The deck of an indoor robot is a 4 mm steel plate of 817×557 mm with R98.5 corners, and needs a clean visible edge, flush with its top and with the 820×560, R100 housing wall that stands above. Below the deck's top, screw ends near the edge hang down to 13 mm and should be hidden, but two laser scanners look out all round underneath, and their windows end 19.5 mm below that top. The edge sees only light knocks; 150 decks are built a year.

Between the plate's outline and the housing's there are 1.5 mm on every side, so a band of 1.5 mm DC01 fills the step exactly. It is 19 mm high. That covers the screw ends by 6 mm and stays 0.5 mm above the scanners' windows.

The band is one laser-cut strip about 2.58 m long, rolled at the four corners and closed by a single butt weld with a 0.2 mm root gap. The weld lies in the middle of a long straight side, where it can be ground flat; in a corner it would disturb the rolled radius. The band has no play on the plate, and over 2.58 m the strip and its weld can't be held so close that a closed band would surely go on. So the strip is cut 2 mm too long, clamped round the plate, trimmed to the root gap and butt welded there, and then welded to the plate.

The part in FreeCAD (millimetres):

```python
"""Deck rim. z = 0 is its lower edge, 19 below the deck's top; RIM_Z and DECK_Z are heights above the ground that the robot runs on."""

import FreeCAD as App
import Part
from FreeCAD import Vector

SKIN = 1.5
SEAM = 0.2
BASE_R = 100
BASE_W = 560
DECK_L = 820
RIM_Z = 233
DECK_Z = 252


def rounded_rectangle(length, width, r):
    """A face in XY, centred on the origin, with corners of radius r."""
    x, y = length / 2 - r, width / 2 - r
    centres = [Vector(x, y, 0), Vector(-x, y, 0), Vector(-x, -y, 0), Vector(x, -y, 0)]
    arcs = [Part.makeCircle(r, c, Vector(0, 0, 1), 90 * i, 90 * (i + 1)) for i, c in enumerate(centres)]
    edges = []
    for i, arc in enumerate(arcs):
        edges.append(Part.makeLine(arcs[i - 1].Vertexes[-1].Point, arc.Vertexes[0].Point))
        edges.append(arc)
    return Part.Face(Part.Wire(edges))


def hoop(length, width, r, weld=(0, 1)):
    """The plan of a rolled wall, with its butt weld in the middle of the side that weld points to."""
    outer = rounded_rectangle(length, width, r)
    inner = rounded_rectangle(length - 2 * SKIN, width - 2 * SKIN, r - SKIN)
    seam = Part.makePlane(SEAM, 4 * SKIN, Vector(-SEAM / 2, -2 * SKIN, 0))
    seam.rotate(Vector(0, 0, 0), Vector(0, 0, 1), 90 * weld[0])
    seam.translate(Vector(weld[0] * length / 2, weld[1] * width / 2, 0))
    return outer.cut(inner).cut(seam).Faces[0]


rim = hoop(DECK_L, BASE_W, BASE_R).extrude(Vector(0, 0, DECK_Z - RIM_Z))

result = rim
Part.show(result)
```
